Three places along a drone's 28 mm spray lance need the upper half of a clamp, 120 halves a year, and one design should serve them all. Each lower half is 44 mm wide and sends up two M3 screws, 18 mm to each side of the tube's axis, whose tips end 7.5 mm or 9 mm above that axis. Nobody can hold a nut from above once the lance is in place, and the worst load is the 34 N of a hanging hose, which pulls the lower half down from the tube; rain and spray reach it.

With no access from above, the threads have to be in this piece. I tap it M3 right through at both ears, so one cap suits either screw length, and chips and water can leave.

It is milled from 6061 bar and anodised. A length of 8 mm is enough if the screws are tightened gently. The hose puts only 17 N on each side, but the screws load the 3 x 8 mm crown far more. At 1 kN each they put about 42 MPa of tension in it and, with the tube pressing evenly on the bore, about 208 MPa of bending, because they stand 2.5 mm further from the tube's axis than the middle of the crown's thickness. That makes 250 MPa, about where 6061-T6 yields. So the screws are tightened to 0.3 N·m, roughly 500 N each, which halves the stress to 125 MPa and is still 29 times the hose's pull.

The bore is 28 mm, and the faces stop 0.5 mm short of the tube's axis, so the clamp grips before its halves touch. The flanks slope from the crown to the ears, which saves weight but leaves over 8 mm of thread at each screw. A 0.5 mm chamfer on the lower corners keeps sharp edges off the tube.

The model, in CadQuery:

```python
"""Lance cap. Tapped M3."""

import cadquery as cq


def both(*points):
    """The points and their mirror images across x = 0."""
    return [(side * x, y) for x, y in points for side in (1, -1)]


LEAD_IN = 0.5
CLAMP_GAP = 1
CAP_EAR, CAP_FLAT = 6, 18
LANCE_D = 28
SADDLE_W = 44
SADDLE_SCREW = 18
LANCE_CAP = (LANCE_D, SADDLE_W, 8, 3)


def clamp_cap(bore, width, length, wall):
    """The loose half of a split clamp: it lies on +y, half the gap from the tube's axis."""
    top = bore / 2 + wall
    tube = cq.Workplane("XY").circle(bore / 2).extrude(length / 2, both=True)
    return (
        cq.Workplane("XY")
        .polyline([
            (width / 2, CLAMP_GAP / 2),
            (width / 2, CAP_EAR + 1),
            (CAP_FLAT / 2, top),
            (-CAP_FLAT / 2, top),
            (-width / 2, CAP_EAR + 1),
            (-width / 2, CLAMP_GAP / 2),
        ])
        .close()
        .extrude(length / 2, both=True)
        .cut(tube)
        .edges("|Z")
        .edges("<Y")
        .chamfer(LEAD_IN)
    )


LANCE_CAP_SCREWS = both((SADDLE_SCREW, 0))

screw_holes = (
    cq.Workplane("XZ")
    .pushPoints(LANCE_CAP_SCREWS)
    .circle(3 / 2)
    .extrude(-LANCE_D)
)

result = clamp_cap(*LANCE_CAP).cut(screw_holes)
```
